- Pivot bearing for a pair of gripper cranks that swing together through 54°.
- Measured from the middle of the pivot, along its axis.
- It turns on a fixed steel pin of 4.96 mm.
- The two cranks are 3 mm steel plates with 7 mm bores and round ends of 20 mm. Their inner faces must stand 14.4 mm apart, because a link 14 mm wide swings between them further out.
- All this sits in a slot 20.8 mm wide.
- Rubber wipers press on the 20 mm round from both sides and keep grease in, so the surface between the cranks must be closed.
- Load: up to 960 N across the pin, with the jaws squeezing at 160 N. Each crank is driven by itself, so no torque passes through this part.
- 1,200 a year.

One piece can be bearing, spacer and sealing surface. I turn it from phosphor bronze, which runs on a steel pin without a separate bush.

The middle is a drum of 20 mm, 14.4 long. It sets the cranks' distance and lies flush with their round ends, so the wipers meet an almost unbroken cylinder. I finish the drum in one cut to spare the rubber.

On each side a 6.97 mm seat takes a crank. The 0.03 mm of play is for adhesive, which is enough because no torque has to pass. The seats end 0.1 mm beyond the cranks. At 20.6 mm overall, the hub has 0.1 mm to each wall of the slot, and it is the bronze that touches, not the steel plates.

The 5 mm bore runs the full length: 960 / (5 x 20.6) = 9 MPa, modest for a slow swing.

The part in build123d (millimetres):

```python
"""Crank hub."""

from build123d import *

FRAME_SLOT = 20.8
PIN = 5
LINK_GAP = 0.2
COUPLER = 14
HUB_D = 20
HUB_SEAT = 7
HUB_PLAY = 0.03


def chamfered(profile):
    """The corners of a closed profile of (r, z), or (r, z, chamfer)."""
    corners = []
    for before, (r, z, *chamfer), after in zip([profile[-1], *profile], profile, [*profile[1:], profile[0]]):
        ways = [(Vector(*other[:2]) - Vector(r, z)).normalized() * chamfer[0] for other in (before, after)] if chamfer else [Vector()]
        corners += [(r + way.X, z + way.Y) for way in ways]
    return corners


def turn(profile, on=Plane.XY, mode=Mode.ADD, radius=0):
    """Revolves a profile about a plane's z; radius rounds its corners off the axis."""
    with BuildSketch(Plane(on.origin, on.x_dir, -on.y_dir)) as section:
        with BuildLine():
            Polyline(chamfered(profile), close=True)
        make_face()
        if radius:
            fillet([v for v in section.vertices() if v.X > 0], radius)
    revolve(section.sketch, Axis(on.origin, on.z_dir), mode=mode)


def crank_hub_profile():
    bore, seat, inner, outer = PIN / 2, (HUB_SEAT - HUB_PLAY) / 2, COUPLER / 2 + LINK_GAP, FRAME_SLOT / 2 - 0.1
    return [(bore, -outer), (seat, -outer, 0.3), (seat, -inner), (HUB_D / 2, -inner), (HUB_D / 2, inner), (seat, inner), (seat, outer, 0.3), (bore, outer)]


with BuildPart() as hub:
    turn(crank_hub_profile())

result = hub.part
```
